This back plate of a breaker operator guides a sliding carriage and sets its height and depth on the breaker; 4,000 a year. From the toggle's centreline, the operator's lower edge and its face (x right, z up, y back), the cover meets it at y 30 with M4 screws at x -50, z 20 and 105, and an M5 screw at x -3, z 150; the breaker's face lies at y 46, its 7.9 mm peg at x 8, z 83 fixes height within 0.2 mm, and its 12 mm toggle sweeps z 33 to 73. The 2 mm carriage runs at y 21 on a 12.5 mm tongue ending at z -28.5, carries a finger back at x 28, z 71, rises 28 from OFF and must stop 2.5 below it, edge at z 2, against 220 N; a door pawl pivots at x 31, z 62, and its 4 mm leg, x 29.5 to 33.5 when upright, must be stopped there and 8° to the right.

Height and depth both come from the breaker itself, so that the carriage meets the toggle where it should. The peg enters a slot 8.2 mm high, which leaves about 0.15 mm up or down; the slot is 11 mm long, so the peg does not fight the screws sideways. A 16 mm wide foot, folded back to y 46, rests on the breaker's face.

The plate is 2 mm S355, laser-cut and folded. Its lower edge turns forward into a ledge with a 13 mm slot for the tongue. The ledge's top at z 2 is also the carriage's lower stop: 220 N bend its root at 220 x 10/(84.5 x 2²/6) = 39 MPa.

The finger's slot runs up to z 121.5, beyond its travel, because the carriage has to start about 31 mm high for its tongue to enter the ledge. A tapered strap reaches up to the M5 screw, and a standoff for the pawl is welded in.

The model, in CadQuery:

```python
"""Operator base."""

from math import cos, radians, sin, tan
import cadquery as cq

T = 2
T_HEAVY = 3
BEND, WIDE_BEND = 2 * T, 1.5  # this plate's bends, outside; the carriage's carbon steel takes an inner radius of 1.5 thicknesses
M3 = 3
M4 = 4
M5 = 5
M6 = 6
CLEAR = {M3: 3.4, M4: 4.5, M5: 5.5, M6: 6.6}
CLINCH = {M3: (4.2, 6.3, 1.5), M4: (5.4, 7.9, 2), M5: (6.4, 8.7, 2)}
PIN = 3
PIN_PLAY = 0.1
POST_FACE_Y = 6
BREAKER_Y = 118
BREAKER_Z = 147
CASE_H = 96
LOCATOR_AT = (8, 24)
TOGGLE_W = 12
OPERATOR_Y, OPERATOR_Z = -24, 88
COVER_X = (-42.5, 44.5)
COVER_D = POST_FACE_Y - OPERATOR_Y
CREST_SCREW = (-3, 150)
CREST_DIP = (5, 155)
CREST_SPACER, BASE_HANGER = (CLEAR[M6], 10), (82, 12)  # the base hangs on the crest's screw too
HANDLE_X = -7
HANDLE_Z = 52.5
RESET = 2.5
HANDLE_BOSSES = (-28, 36)
ACCESS_D = 10
SLIDE_Y = 20
SLIDE_W = 48
SLIDE_TAB = 12.5
TONGUE_END = -28.5
FINGER_X = SLIDE_W / 2 + WIDE_BEND * T + T / 2
FINGER_Z = 74.5
FINGER_H = 7
FINGER_ROOT = 22
BASE_X, BASE_TOP, BASE_SIDE, BASE_RELIEF, BASE_TAB = (-58, 57), 119, (22, 96), 4, (34, 64, 114, 13)
BASE_FLANGE = [(34, 22), (83, 22, 2), (83, 42, 1), (49, 46, 1), (49, 61, 1), (67, 61, 1), (67, 55), (83, 55, 1), (83, 97, 2),
               (64, 99), (64, 110), (34, 110)]
BASE_SCREWS, BASE_LEDGE = [(-50, 20), (-50, 105)], (-40, COVER_X[1], 13)  # the ledge: from x, to x, front edge
BASE_WINDOW, LOCATOR_SLOT = (33, 73.5), (11, 8.2)  # for the breaker's toggle and its locating peg
BASE_FOOT_X, BASE_FOOT = 24, (16, 18, BREAKER_Y - CASE_H - OPERATOR_Y)  # width, height and reach
BASE_POST = (43, 114)
DOOR_PAWL_AT = (31, 62)
DOOR_PAWL_LEG = (-1.5, 2.5, 73)
DOOR_PAWL_SWING = 8
PAWL_ANCHOR = (3, 14)
STANDOFF_D = 7.1


def swung(point, angle, about=(0, 0)):
    """A point of a piece that is turned by angle about its origin, which lies at about."""
    c, s = cos(radians(angle)), sin(radians(angle))
    return about[0] + point[0] * c - point[1] * s, about[1] + point[0] * s + point[1] * c


def plan(z=0):
    """Sketch in x and y; extrudes toward +z."""
    return cq.Workplane("XY", origin=(0, 0, z))


def side(x=0):
    """Sketch in y and z; extrudes toward +x."""
    return cq.Workplane("YZ", origin=(x, 0, 0))


def front(y=0):
    """Sketch in x and z; extrudes toward -y."""
    return cq.Workplane("XZ", origin=(0, y, 0))


def outline(sketch, corners):
    """A polygon; a third number rounds that corner."""
    points = [cq.Vector(c[0], c[1]) for c in corners]
    for k, (corner, p) in enumerate(zip(corners, points)):
        radius = corner[2] if len(corner) > 2 else 0
        a = (points[k - 1] - p).normalized()
        b = (points[(k + 1) % len(points)] - p).normalized()
        half = a.getAngle(b) / 2
        start = p + a * (radius / tan(half))
        sketch = sketch.lineTo(start.x, start.y) if k else sketch.moveTo(start.x, start.y)
        if radius:
            middle = p + (a + b).normalized() * (radius / sin(half) - radius)
            end = p + b * (radius / tan(half))
            sketch = sketch.threePointArc((middle.x, middle.y), (end.x, end.y))
    return sketch.close()


def folded(sketch, start, corner, end):
    """The section of a sheet with one square bend to the left; the metal lies left of the path."""
    start, corner, end = cq.Vector(*start), cq.Vector(*corner), cq.Vector(*end)
    back, ahead = (start - corner).normalized() * T, (end - corner).normalized() * T
    inner = corner + back + ahead
    near = [(start.x, start.y), (corner.x, corner.y, BEND), (end.x, end.y)]
    far = [((end + back).x, (end + back).y), (inner.x, inner.y, BEND - T), ((start + ahead).x, (start + ahead).y)]
    return outline(sketch, near + far)


def window(x, width, z0, z1, radius):
    """The cutter for a rounded opening in the base's plate, centred on x."""
    return (
        cq.Workplane("XZ", origin=(x, COVER_D, (z0 + z1) / 2))
        .rect(width, z1 - z0)
        .extrude(-T)
        .edges("|Y")
        .fillet(radius)
    )


(x0, x1), (z0, z1) = BASE_X, BASE_SIDE
tab_y0, tab_y1, tab_top, tab_reach = BASE_TAB
leg_x, leg_z = swung((DOOR_PAWL_LEG[1], 0), DOOR_PAWL_SWING, DOOR_PAWL_AT)
screw_x, (root, tip), (foot_w, foot_z, foot_y) = CREST_SCREW[0], BASE_HANGER, BASE_FOOT
hanger = [(screw_x + root / 2, BASE_TOP, 6), (screw_x + tip / 2, CREST_DIP[1], 6), (screw_x - tip / 2, CREST_DIP[1], 6), (screw_x - root / 2, BASE_TOP, 6)]

base = (
    outline(front(COVER_D), [(x0, BEND, 2), (x1 - BEND, BEND, 1), (x1 - BEND, z1), (COVER_X[1] + 4, z1, 1),
                             (COVER_X[1] + 4, BASE_TOP, 2), *hanger, (x0, BASE_TOP, 2)])
    .extrude(-T)
    .pushPoints([(LOCATOR_AT[0], BREAKER_Z + LOCATOR_AT[1] - OPERATOR_Z)]).slot2D(*LOCATOR_SLOT).cutBlind(-T)
    .pushPoints(BASE_SCREWS).circle(CLINCH[M4][0] / 2).cutBlind(-T)
    .pushPoints([CREST_SCREW]).circle(CREST_SPACER[0] / 2).cutBlind(-T)
    .pushPoints([(HANDLE_X, HANDLE_Z + z) for z in HANDLE_BOSSES]).circle(ACCESS_D / 2).cutBlind(-T)
    .pushPoints([BASE_POST, PAWL_ANCHOR]).circle(PIN / 2).cutBlind(-T)
    .pushPoints([DOOR_PAWL_AT]).circle((STANDOFF_D + PIN_PLAY) / 2).cutBlind(-T)
    .pushPoints([(x1 - BEND, z0 - BASE_RELIEF / 2)]).circle(BASE_RELIEF / 2).cutBlind(-T)
    .cut(window(0, TOGGLE_W + 4, *BASE_WINDOW, 2))
    .cut(window(FINGER_X, T + 2, FINGER_Z - FINGER_H / 2 - RESET - 1, FINGER_Z - FINGER_H / 2 + FINGER_ROOT - TONGUE_END, 1.5))
    .cut(window(BASE_FOOT_X, foot_w + 2 * BEND, foot_z - BEND - T_HEAVY, foot_z + foot_y - COVER_D - 1.5, T))
)

# A foot bears on the breaker's face, and sets how deep its toggle stands in the slide
foot = folded(side(BASE_FOOT_X), (foot_y, foot_z), (COVER_D, foot_z), (COVER_D, foot_z - 2 * BEND))
base = base.union(foot.extrude(foot_w / 2, both=True))

# Side flange beside the breaker, with a tab turned in at its top
bend = folded(plan(z0), (x1 - BEND - 1, COVER_D), (x1, COVER_D), (x1, COVER_D + BEND + 1))
flange = outline(side(x1), BASE_FLANGE)
tab = folded(front(tab_y1), (x1, tab_top - BEND - 1), (x1, tab_top), (x1 - tab_reach, tab_top))
base = base.union(bend.extrude(z1 - z0)).union(flange.extrude(-T)).union(tab.extrude(tab_y1 - tab_y0))

# Lower flange, which guides the slide's tongue and stops the door pawl's leg both ways
ledge = folded(side(BASE_LEDGE[0]), (BASE_LEDGE[2], 0), (COVER_D + T, 0), (COVER_D + T, BEND + 1))
base = base.union(ledge.extrude(BASE_LEDGE[1] - BASE_LEDGE[0]))
leg_x0 = DOOR_PAWL_AT[0] + DOOR_PAWL_LEG[0]
leg_x1 = leg_x + leg_z * tan(radians(DOOR_PAWL_SWING))
tongue_slot = plan().center(0, SLIDE_Y + T / 2).rect(SLIDE_TAB + 0.5, T + 0.4).extrude(T)
leg_slot = plan().center((leg_x0 + leg_x1) / 2, SLIDE_Y + T / 2).rect(leg_x1 - leg_x0, T + 0.4).extrude(T)
base = base.cut(tongue_slot).cut(leg_slot)

result = base
```
